A white lamp in a drone's nose shines through this window, which should hide the lamp's board when it is off. The window fills an opening in a 1.2 mm wall, seen level from outside at 45° to the drone's length and measured in mm from its centre (u aft and outboard, v up): a smooth curve through (-10.2, 1.0), (-5, 3.2), (1, 4.2), (6, 3.9), (9.6, 1.4), (10.3, -1.5), (8.5, -4.0), (4, -4.7), (-1, -3.9) and (-6, -1.6), closed at the first point in a sharp corner of about 62°. The wall leans back 18° there and rounds off with a 3.5 mm radius toward its neighbouring facets. The window goes in from inside. The lamp board's face lies 4 mm behind the opening's centre. It sees daylight and light knocks, and 100,000 are made a year.

Tinted polycarbonate lets the lamp through, hides the board and takes knocks. The part is moulded in a polished tool.

Its outer face follows the wall's leaning and rounded surface 0.1 mm below it, so the edge doesn't stand proud. The inner face is flush with the wall's inside, which leaves 1.1 mm of thickness. About 0.05 mm is left round the outline, a close seam for the glue.

A gate mark on that visible edge would spoil the seam. The gate therefore sits on a lug 2.4 mm wide that reaches about 1 mm behind the lower edge, where the wall hides it.

The part in build123d (millimetres):

```python
"""Left window. The origin is the opening's centre; x runs aft and outboard, y up and z level outward, so the faces lean back 18° from the xy-plane."""

from functools import cache
from math import cos, radians, sin
from build123d import *

SIDES = (1, -1)  # left, right
WALL = 1.2
TOP = 58
SEAM = 34.5
NOSE = -83.2
ROOF = [((0, 0, TOP), 0, 90), ((0, 0, TOP), 90, 84.2), ((19.5, 0, TOP), 0, 76)]
FRONT_FACETS = (*ROOF, ((30.3, 0, SEAM), 0, 2), ((30.3, -19, SEAM), 40, 2), ((0, -73.5, TOP), -90, 61), ((0, NOSE, 51), -90, 5),
                ((30, -69.5, 46), -45, 18), ((15.5, -73.5, TOP), -45, 58))
FRONT_ROUND = 3.5
WINDOW_AT = (22, -75.5, 51)
WINDOW_TOP = [(-10.2, 1.0), (-5, 3.2), (1, 4.2), (6, 3.9), (9.6, 1.4), (10.3, -1.5)]
WINDOW_FOOT = [(10.3, -1.5), (8.5, -4.0), (4, -4.7), (-1, -3.9), (-6, -1.6), (-10.2, 1.0)]
GATE_LUG = (2.4, 1)  # width and height of the lug that keeps the gate of a window or pane off its seam


def outline(points, r=0):
    with BuildSketch() as sketch:
        Polygon(*points, align=None)
        if r:
            fillet(sketch.vertices(), r)
    return sketch.face()


def prism(face, z0, z1, draft=0, mode=Mode.ADD, plane=Plane.XY):
    """The face raised (or sunk) from z0 to z1 of the plane, narrowing by the draft."""
    solid = extrude(face, amount=abs(z1 - z0), taper=draft, mode=Mode.PRIVATE).solid()
    if solid.center().Z * (z1 - z0) < 0:
        solid = solid.mirror(Plane.XY)
    add(plane.offset(z0) * solid, mode=mode)


def slab(x, y, z, draft=0, r=0, mode=Mode.ADD, plane=Plane.XY):
    """A block between two x, two y and from the first z to the second."""
    prism(outline([(x[0], y[0]), (x[1], y[0]), (x[1], y[1]), (x[0], y[1])], r), *z, draft, mode, plane)


def about(middle, size):
    return middle - size / 2, middle + size / 2


def way(heading, rise=0):
    return Vector(cos(radians(heading)) * cos(radians(rise)), sin(radians(heading)) * cos(radians(rise)), sin(radians(rise)))


def faceted(facets, r, inset):
    """A block cut back to its facets, with every edge rounded."""
    with BuildPart() as block:
        with Locations((0, 0, 50)):
            Box(100, 220, 60)
        for (x, y, z), heading, rise in facets:
            for s in SIDES if x else SIDES[:1]:
                n = way(heading if s > 0 else 180 - heading, rise)
                split(bisect_by=Plane(Vector(s * x, y, z) - n * r, z_dir=n), keep=Keep.BOTTOM)
        offset(amount=r - inset, kind=Kind.ARC)
    return block.part


@cache
def nose_skin(inset=0):
    return faceted(FRONT_FACETS, FRONT_ROUND, inset)


def window_plane(side):
    x, y, z = WINDOW_AT
    return Plane((side * x, y, z), x_dir=way(45 * side), z_dir=way(-90 + 45 * side))


def window_plan(side, inset=0):
    fit = lambda points: [(side * u * (1 - inset / 8), v * (1 - inset / 4.5)) for u, v in points]
    with BuildSketch() as leaf:
        with BuildLine():
            Spline(*fit(WINDOW_TOP), tangents=((side, 0.5), (0, -1)))
            Spline(*fit(WINDOW_FOOT), tangents=((0, -1), (-side, 0.7)))
        make_face()
    return leaf.face()


def window_skin(inset):
    return window_plane(1).location.inverse() * nose_skin(inset)


with BuildPart() as window:
    add(window_skin(0.1))
    add(window_skin(WALL), mode=Mode.SUBTRACT)
    u, v = WINDOW_FOOT[2]
    slab(about(u, GATE_LUG[0]), about(v, 2), (0.4, -GATE_LUG[1]))  # takes the gate behind the wall round the opening
    prism(window_plan(1, 0.05), -6, 4, mode=Mode.INTERSECT)

result = window.part
```
